Design the cover over the battery bay of a loft inspection robot. Crews take it off at each battery change with a 2 mm hex key. From the body's middle, its pocket runs from x −74.7 to the fixed lid's edge at x −24.8, and over y ±76.2, with 2 mm corners on the outer side. Behind the rear screw, a notch 10 mm wide in the body's rim lets a fingernail lift the hatch. It rests on two M3 inserts at x −50, y ±71.5, whose tops are 3.1 mm below the body's top face. A sponge gasket round the edge pushes up with about 0.3 N per mm of length and must keep most of its 1.1 mm squeeze between the screws. The battery's straps end 3 mm beneath. Fifty a year, for dry, dusty air.

Stiffness settles this one. With screws only at the ends, 143 mm apart, the gasket bends the hatch like a beam. A 3.04 mm aluminium sheet, 49.3 mm wide, bows 5 × 0.3 × 143⁴/(384 × 70,000 × 115) = 0.2 mm, which leaves 0.9 of the 1.1 mm squeeze. Printed plastic is about 35 times softer. The sheet also ends flush with the body.

It's laser-cut from 5052, 152 mm long, with 0.2 mm play to the pocket and 0.4 mm to the lid, then anodised. The outer corners are rounded by 2 mm and those at the seam are square.

Both holes are 3.4 mm. The front one is countersunk and centres the hatch. The rear one is plain and takes a low-head screw, so an insert slightly out of place doesn't fight the countersink. Both screws take the same 2 mm key.

The model, in CadQuery:

```python
"""Battery hatch. x and y count from the body's middle, z from the hatch's underside; the front is -y."""

import cadquery as cq

PLAY = 0.2
M3_CLEAR = 3.4
M3_SINK = 6.8
PLATE_T = 3.04  # aluminium sheet
LID_X, LID_Y, LID_T, SEAM_X, LID_CORNER = 74.5, 76, PLATE_T, -25, 2
LID_SCREW_Y, HATCH_SCREW_X = 71.5, -50
HATCH_SCREWS = [(HATCH_SCREW_X, s * LID_SCREW_Y) for s in (-1, 1)]

x0 = -LID_X
x1 = SEAM_X - PLAY
sunk = HATCH_SCREWS[:1]
plain = HATCH_SCREWS[1:]

cover = (
    cq.Workplane("XY", origin=(x0, 0, 0))
    .box(x1 - x0, 2 * LID_Y, LID_T, centered=(False, True, False))
    .edges("|Z")
    .edges("<X")
    .fillet(LID_CORNER)
    .faces(">Z")
    .workplane(origin=(0, 0, LID_T))
    .pushPoints(plain)
    .hole(M3_CLEAR)
    .faces(">Z")
    .workplane(origin=(0, 0, LID_T))
    .pushPoints(sunk)
    .cskHole(M3_CLEAR, M3_SINK, 90)  # ISO 10642 M3
)

result = cover
```
